Cups with a female M16 x 1.5 thread screw on to the top of a gravity-feed spray gun, and this part connects them to the body. Measured from the body's 21 mm boss, the port below is threaded M14 x 1 to 15.5 mm and drilled 13 mm to 17.5 mm, where the drill's 118° point begins and leads to a 5 mm outlet; above, the cup's mouth comes down to 8.5 mm, and its gasket, a flat ring from 9.1 to 14.2 mm across, must be met at 18.5 mm, with or without a strainer whose 10.3 mm flange is 1 mm thick and whose 7 mm basket hangs 14 mm below it. A full cup weighs about 1 kg with its centre 100 mm up, the part stays in for good, paint should find no pocket to dry in, and thinner runs through daily; 8,000 a year.

Paint, thinner and a thread used at every cleaning point to stainless; 303 is turned from 21 mm bar.

The collar is 8 mm high, half a millimetre short of the cup's mouth, so the cup tightens on its gasket and nowhere else. The M16 nipple ends in a flat rim at 18.5 mm. The strainer's flange sinks flush into it, so the gasket seals the same way without one.

Below, the M14 thread is set in sealant. A plain nose continues to within 0.2 mm of where the drill's point begins. The gap under its end widens to 1.25 mm at the bore and slopes to the outlet, which leaves little room for paint to collect.

The lower bore is 9.5 mm. The top 8 mm below the strainer's seat is an 8 mm hexagon instead, so a key tightens the part without marking its outside, and the basket still passes. With the gun on its side, the cup's 1,000 Nmm gives about 7 MPa at the M14 root.

The model, in CadQuery:

```python
"""Paint inlet."""

from math import cos, radians, tan
import cadquery as cq

PAINT_M = (14, 1)
CUP_M = (16, 1.5)  # the common cup thread M16 x 1.5
PORT_DEPTH = 17.5
PORT_NOSE = 14
PAINT_COLLAR = 8
PAINT_NIPPLE = 10.5
PAINT_NOSE = PORT_DEPTH - 0.2
PAINT_AF = 8
PAINT_BORE = 9.5
PAINT_KEY_L = 9
STRAINER_D = 10.3
STRAINER_T = 1
POINT = 0.5 / tan(radians(59))  # a drill's point, per mm of its diameter


def core(thread):
    """The tap drill."""
    return round(thread[0] - thread[1] - 0.01, 1)


def turned(*corners):
    """Revolves corners (diameter, z) about the Z axis."""
    return (
        cq.Workplane("XZ")
        .polyline([(d / 2, z) for d, z in corners])
        .close()
        .revolve(360, (0, 0, 0), (0, 1, 0))
    )


def gland(root, length):
    """A threaded nose on the shoulder z = 0, from its relief to its chamfered end."""
    d, pitch = root
    way, low, relief = length / abs(length), d - 1.3 * pitch, max(1.5 * pitch, 1.5)
    return [(low, 0), (low, way * relief), (d, way * relief), (d, length - way * 0.65 * pitch), (low, length)]


top, plain = PAINT_COLLAR + PAINT_NIPPLE, core(PAINT_M) - 0.3
nipple = [(d, z + PAINT_COLLAR) for d, z in gland(CUP_M, PAINT_NIPPLE)[::-1]]
inlet = turned(
    (0, top), *nipple, (19.6, PAINT_COLLAR), (20.4, PAINT_COLLAR - 0.4), (20.4, 0.4), (19.6, 0),
    *gland(PAINT_M, -PORT_NOSE), (plain, -PAINT_NOSE), (0, -PAINT_NOSE),  # its nose ends 0.2 mm above the drill's point in the port
)

# The strainer lies flush with the sealing rim; under it a short hexagon takes a key
strainer = cq.Workplane("XY", origin=(0, 0, top)).circle((STRAINER_D + 0.2) / 2).extrude(-STRAINER_T)
key = cq.Workplane("XY", origin=(0, 0, -PAINT_NOSE)).polygon(6, PAINT_AF / cos(radians(30))).extrude(40)
bore_end = top - PAINT_KEY_L
bore = turned(
    (0, -PAINT_NOSE), (PAINT_BORE, -PAINT_NOSE), (PAINT_BORE, bore_end), (0, bore_end + POINT * PAINT_BORE)
)

result = inlet.cut(strainer).cut(key).cut(bore)
```
